- Three of these mark reference places on a large welded platform, so that a surveyor or fitter can find the same spot again after painting.
- Each is welded to the outer edge of a horizontal steel pad. That edge is upright, flat and 30 mm high, and at least 260 mm long.
- The block must stay within the height of the edge and leave room for a weld. It may stand out up to 15 mm.
- It carries no load beyond the touch of an instrument.
- The platform is structural steel, used indoors.
- Twelve are needed a year.

Nothing here needs more than a small solid lump with flat faces that welds well to structural steel. I saw 25 mm lengths from 30 × 8 mm S355 flat bar. The bar's own faces serve as they are, so there is no machining.

The 25 mm side stands upright on the 30 mm edge and leaves 5 mm in all above and below. That is too little for a sound fillet weld on both, so the block is welded along its two upright 8 × 25 mm sides, where the long edge leaves ample room. The 30 mm side lies along the edge and is wide enough to find and touch. At 8 mm the block stands out clearly, yet stays well inside the 15 mm allowed.

It has no holes or marks. Its place is measured after welding, so the saw's length tolerance does not matter.

The part in FreeCAD (millimetres):

```python
"""Datum block."""

import FreeCAD as App
import Part
from FreeCAD import Vector

DATUM_BLOCK = (30, 8, 25)


def plate(length, width, thickness):
    return Part.makeBox(length, width, thickness, Vector(-length / 2, -width / 2, 0))


result = plate(*DATUM_BLOCK)
Part.show(result)
```
